This is one blade of a two-blade folding propeller for a drone, turning anticlockwise seen from above. It must give about 48 N of lift at 6,400 rpm, from half of a 2.5 N m shaft torque, at a pitch near 11 inches. It swings on a pivot 22.5 mm from the shaft, with the other blade's pivot 45 mm away, and both fold side by side to the same side. At the pivot it has 7 mm of height between two 16 mm slip washers, and turns on a knurled brass liner 13 mm across and 7 mm high. The next rotor's shaft is 572 mm away and has a propeller of the same size. Rain, grit and sun; 800 a year.

A twisted aerofoil at 800 a year justifies a mould, and moulding also locks the knurled liner in place. Glass-filled nylon, PA6-GF30, is stiff for its weight and tough against grit.

The tip is 256.5 mm from the pivot, or 279 mm from the shaft, which leaves 14 mm between neighbouring rotors. Seen from above, the blade is widest, 40 mm, about 58 mm out. Two folded blades then still pass with about 5 mm between them. The blade angle falls from about 17 degrees there to 13 degrees at 168 mm.

A blade of about 30 g pulls outward with 1.5 kN. The eye is therefore 23 mm across and the full 7 mm thick: beside the liner 10 x 7 mm of nylon carries the pull at 21 MPa on average. The peak is higher, and lift bends the neck as well, so overspeed and fatigue tests must confirm it. The trailing edge stays about 1 mm thick so that the mould fills.

The part in CadQuery (millimetres):

```python
"""Anticlockwise blade."""

import math
import cadquery as cq

ROOT_R, ROOT_T = 11.5, 7
LINER = (8.1, 13, ROOT_T)                     # knurled and moulded into the eye
BLADE_SECTIONS = 36
BLADE_ROWS = [(1, 10.5, -10.5, 0, 0, 5, 0, 4.4), (10, 11.5, -11, 0, 0, 5, 0, 4), (18, 12, -12.5, 0.5, -2, 5, 0.3, 2.8),
              (28, 14, -17.5, 1.5, -6.5, 4.6, 1, 1.2), (40, 16, -21, 2.5, -9.5, 4.2, 1.6, 1), (58, 18, -22, 3.5, -9, 4, 1.8, 1),
              (88, 18, -20, 3.5, -8, 3.6, 1.7, 1), (128, 16.5, -17, 3, -6, 3.1, 1.4, 1), (168, 14.5, -14, 2.5, -4, 2.6, 1.1, 1),
              (208, 12.5, -11.5, 2, -2.5, 2.1, 0.8, 1), (240, 10.5, -10, 1.5, -1, 1.8, 0.5, 1), (250, 6, -10, 1.2, -0.3, 1.5, 0.3, 1),
              (256.5, -6, -11, 0.6, 0.4, 1.2, 0, 1)]


def turned(points):
    """Revolves an outline of (radius, height) about z."""
    return cq.Workplane("XZ").polyline(points).close().revolve(360, (0, 0, 0), (0, 1, 0))


def faired(rows, count):
    """Rows at even steps along curves that pass through the given ones without overshoot."""
    steps = [math.hypot(b[0] - a[0], 2 * max(abs(v - u) for u, v in zip(a[1:], b[1:]))) for a, b in zip(rows, rows[1:])]
    rates = [[(v - u) / h for u, v in zip(a, b)] for a, b, h in zip(rows, rows[1:], steps)]
    slopes = [rates[0], *([2 * p * q / (p + q) if p * q > 0 else 0 for p, q in zip(a, b)] for a, b in zip(rates, rates[1:])), rates[-1]]
    out = []
    for i in range(count):
        s, k = i * sum(steps) / (count - 1), 0
        while k < len(steps) - 1 and s > steps[k]:
            s, k = s - steps[k], k + 1
        t, h = s / steps[k], steps[k]
        out.append([(1 + 2 * t) * (1 - t) ** 2 * a + t * (1 - t) ** 2 * h * p + t * t * (3 - 2 * t) * b + t * t * (t - 1) * h * q
                    for a, b, p, q in zip(rows[k], rows[k + 1], slopes[k], slopes[k + 1])])
    return out


def blade_point(row, hand, u, side):
    """A point of the aerofoil, u from the leading edge (0) to the trailing edge (1); side 1 above, -1 below, 0 on the camber line."""
    x, lead, trail, lead_z, trail_z, thickness, camber, land = row
    swell = 2.6 * math.sqrt(u) * (1 - u)
    return cq.Vector(x, hand * (lead + (trail - lead) * u), lead_z + (trail_z - lead_z) * u + 4 * camber * u * (1 - u) + side * (land + (thickness - land) * swell) / 2)


def blade_section(row, hand):
    steps = [(k / 8) ** 1.7 for k in range(9)]
    above, below = ([blade_point(row, hand, u, side) for u in steps] for side in (1, -1))
    curves = [cq.Edge.makeSpline(points, parameters=list(range(9))) for points in (above, below[::-1])]
    return cq.Wire.assembleEdges([curves[0], cq.Edge.makeLine(above[-1], below[-1]), curves[1], cq.Edge.makeLine(below[0], above[0])])


def make_blade(hand):
    """Pivot at the origin; hand 1 turns anticlockwise seen from above. Blades are weighed and paired to 0.05 g."""
    blade = cq.Workplane(obj=cq.Solid.makeLoft([blade_section(row, hand) for row in faired(BLADE_ROWS, BLADE_SECTIONS)]))
    eye = turned([(0, -ROOT_T / 2), (ROOT_R - 0.6, -ROOT_T / 2), (ROOT_R, -1), (ROOT_R, 1), (ROOT_R - 0.6, ROOT_T / 2), (0, ROOT_T / 2)])
    bore = cq.Workplane("XY").circle(LINER[1] / 2).extrude(ROOT_T, both=True)
    return blade.union(eye).cut(bore)


result = make_blade(1)
```
